- One of two side plates that carry a gripper's jaws and guide its crosshead.
- Datum: middle of the inner face's lower edge; x along the plate, z up, depth outward, mm.
- It stands on a block 60 wide, whose side lies 12 out. M3 threads in the block at x ±19.5, z 3.5; 3 mm dowels at x ±27.2, z 2.2.
- Jaw pivots at x ±24.5, z 12.5: bushes 7 across, 5 long, on 5 mm shafts that pass through. Up to 1,230 N on each.
- Crosshead: slides along z, 0.2 from the plate, with a slot 16 wide and 3.2 deep facing it. Side thrust up to 1,280 N, over 10 of height.
- A cylinder hub reaches 1.7 into the plate's depth, up to z 0.9.
- A bridge, 15 wide, rests at z 20.5 and pulls up with 625 N, 6 from the inner face.
- Greased, light dust; 1,200 a year.

Bearing seats and slideway must agree with each other, so I cut them, with the dowel holes, in one set-up on the inner face. 6061-T6 is strong enough and light; hard anodising gives the slideway its skin.

The rib is 15.91 mm wide and 3 mm high. With its chamfer off, 2.5 mm of that height meets the crosshead, at 1,280 / (10 × 2.5) = 51 MPa. Its foot is cut away up to 1.2 mm, and 2 mm into the plate, to clear the cylinder's hub by 0.3 mm.

The bush seats are 5.4 mm deep, so that even a long bush stays under the face. Behind them the bore narrows to a shoulder, then to a 5.3 mm hole for the shaft.

The plate is 12 mm thick, flush with the block. An M5 thread, 10.5 mm deep, takes the bridge's pull in the middle of that thickness. The screws to the block sit in counterbores. The top steps down by 1 mm beside the bridge, which leaves a pad to machine flat.

The model, in FreeCAD:

```python
"""Cheek. Origin: middle of the inner face's lower edge; the outer face looks to -y."""

from math import radians, tan

import FreeCAD as App
import Part
from FreeCAD import Vector

EDGE = 0.3
DRILL_POINT = 118
PITCH = {2.5: 0.45, 3: 0.5, 4: 0.7, 5: 0.8}
TAP_DRILL = {2.5: 2.05, 3: 2.5, 4: 3.3, 5: 4.2}
CLEARANCE_DRILL = {2.5: 2.7, 3: 3.2, 4: 4.3, 5: 5.5}
TAP_RUN_OUT = 2.5  # pitches of drilled hole under a thread
REAM_STOCK, REAM_RUN_OUT = 0.4, 0.6  # a blind reamed hole is drilled so much smaller and deeper
BODY_W, BODY_D, SEAM_Z = 60, 42, 31.5
GAP = 18  # between the cheeks
SEAM_EDGE = 0.25  # chamfer along the stepped seam
CHEEK_T = (BODY_D - GAP) / 2
CHEEK_TOP, CHEEK_CORNER, PAD_TOP = 51, 1.3, 52
CHEEK_THREAD = 3
CHEEK_SCREW_X = 19.5
CHEEK_SCREW_Z = 35
CHEEK_CBORE_D, CHEEK_CBORE_DEPTH = 6, 3.1
DOWEL_X = 27.2
DOWEL_Z = 33.7
DOWEL_SLIP_D = 3.03
RIB_W, RIB_H = 15.91, 3  # slideway of the crosshead on each cheek, under the bridge
HUB_RELIEF_H, HUB_RELIEF_DEPTH, HUB_RELIEF_R = 1.2, 2, 7  # clears the cover's hub
BRIDGE_W = 15
BRIDGE_THREAD = 5
BRIDGE_THREAD_DEPTH = 10.5
PIVOT_X, PIVOT_Z = 24.5, 44
GUIDE_W = 16
SHAFT_HOLE_D = 5.3
BUSH_OD = 7
BUSH_SEAT = 5.4
SIDES = (1, -1)
CHEEK_SCREWS = [(s * CHEEK_SCREW_X, CHEEK_SCREW_Z) for s in SIDES]
CHEEK_DOWELS = [(s * DOWEL_X, DOWEL_Z) for s in SIDES]
PIVOTS = [(s * PIVOT_X, PIVOT_Z) for s in SIDES]
TOL = 1e-5


def front(x, y, z):
    """Placement that turns +z to -y, at y in front of the inner face."""
    return App.Placement(Vector(x, -y, z), App.Rotation(Vector(1, 0, 0), 90))


def rear(x, y, z):
    """Placement that turns +z to +y."""
    return App.Placement(Vector(x, y, z), App.Rotation(Vector(1, 0, 0), -90))


def point_length(d):
    """Length of a twist drill's point."""
    return d / 2 / tan(radians(DRILL_POINT / 2))


def drilled_depth(thread, depth):
    """Depth of the tap drill under a blind thread."""
    return depth + TAP_RUN_OUT * PITCH[thread]


def outline(corners):
    """A face through corners (x, z)."""
    points = [Vector(x, 0, z) for x, z in corners]
    return Part.Face(Part.makePolygon(points + points[:1]))


def hole(*steps, lead=EDGE, pointed=False):
    """A hole along -z, as steps (diameter, depth), with a chamfer at its mouth."""
    mouth = steps[0][0] / 2
    corners = [(0, 0), (mouth + lead, 0)] if lead else [(0, 0)]
    top = lead
    for d, depth in steps:
        corners += [(d / 2, -top), (d / 2, -depth)]
        top = depth
    corners.append((0, -top - pointed * point_length(steps[-1][0])))
    return outline(corners).revolve(Vector(0, 0, 0), Vector(0, 0, 1), 360)


def tapped(thread, depth, lead=EDGE, pointed=True):
    """A blind thread with its tap drill."""
    return hole((thread, depth), (TAP_DRILL[thread], drilled_depth(thread, depth)), lead=lead, pointed=pointed)


def reamed(d, depth, pointed=False):
    """A blind reamed hole with its pilot."""
    return hole((d, depth), (d - REAM_STOCK, depth + REAM_RUN_OUT), pointed=pointed)


def cheek_outline():
    """The cheek before its top is cut down on both sides of the pad."""
    half, top = BODY_W / 2, PAD_TOP - SEAM_Z
    corner = CHEEK_CORNER + PAD_TOP - CHEEK_TOP
    side = [(half - EDGE, 0), (half, EDGE), (half, top - corner), (half - corner, top)]
    return outline(side + [(-x, z) for x, z in reversed(side)])


def upright_edges(shape, x, y):
    """The edges along z at +x and -x."""
    return [
        e for e in shape.Edges
        if abs(abs(e.CenterOfMass.x) - x) < TOL and abs(e.CenterOfMass.y - y) < TOL
    ]


cheek = cheek_outline().extrude(Vector(0, -CHEEK_T, 0))
outer_edges = [
    e for e in cheek.Edges
    if abs(e.CenterOfMass.y + CHEEK_T) < TOL and e.CenterOfMass.z < PAD_TOP - SEAM_Z - TOL
]
cheek = cheek.makeChamfer(EDGE, outer_edges)
cheek = cheek.makeChamfer(SEAM_EDGE, upright_edges(cheek, BODY_W / 2, 0))

# rib that guides the crosshead, and the relief over the cover's hub
rib = Part.makeBox(RIB_W, RIB_H, PAD_TOP - SEAM_Z, Vector(-RIB_W / 2, 0, 0))
cheek = cheek.fuse(rib).removeSplitter()
cheek = cheek.makeChamfer(EDGE, upright_edges(cheek, RIB_W / 2, RIB_H))

x, y, z, r = GUIDE_W / 2, -HUB_RELIEF_DEPTH, HUB_RELIEF_H - HUB_RELIEF_R, HUB_RELIEF_R
slot = Part.Wire([
    Part.LineSegment(Vector(-x, y, z + r), Vector(x, y, z + r)).toShape(),
    Part.Arc(Vector(x, y, z + r), Vector(x + r, y, z), Vector(x, y, z - r)).toShape(),
    Part.LineSegment(Vector(x, y, z - r), Vector(-x, y, z - r)).toShape(),
    Part.Arc(Vector(-x, y, z - r), Vector(-x - r, y, z), Vector(-x, y, z + r)).toShape(),
])
cheek = cheek.cut(Part.Face(slot).extrude(Vector(0, HUB_RELIEF_DEPTH + RIB_H, 0)))

for s in SIDES:
    corner = Vector(s * (BODY_W + BRIDGE_W) / 2 - BODY_W / 2, -BODY_D / 2, CHEEK_TOP - SEAM_Z)
    cheek = cheek.cut(Part.makeBox(BODY_W, BODY_D, PAD_TOP - CHEEK_TOP, corner))

for x, z in PIVOTS:
    cheek = cheek.cut(reamed(BUSH_OD, BUSH_SEAT).transformed(rear(x, 0, z - SEAM_Z).toMatrix()))
    cheek = cheek.cut(Part.makeCylinder(SHAFT_HOLE_D / 2, 2 * CHEEK_T, Vector(x, 0, z - SEAM_Z), Vector(0, -1, 0)))
for x, z in CHEEK_DOWELS:
    cheek = cheek.cut(hole((DOWEL_SLIP_D, CHEEK_T)).transformed(rear(x, 0, z - SEAM_Z).toMatrix()))
for x, z in CHEEK_SCREWS:
    screw_hole = hole((CHEEK_CBORE_D, CHEEK_CBORE_DEPTH), (CLEARANCE_DRILL[CHEEK_THREAD], CHEEK_T), lead=0)
    cheek = cheek.cut(screw_hole.transformed(front(x, CHEEK_T, z - SEAM_Z).toMatrix()))

bridge_hole = tapped(BRIDGE_THREAD, BRIDGE_THREAD_DEPTH)
cheek = cheek.cut(bridge_hole.translated(Vector(0, -CHEEK_T / 2, PAD_TOP - SEAM_Z)))

result = cheek.removeSplitter()
Part.show(result)
```
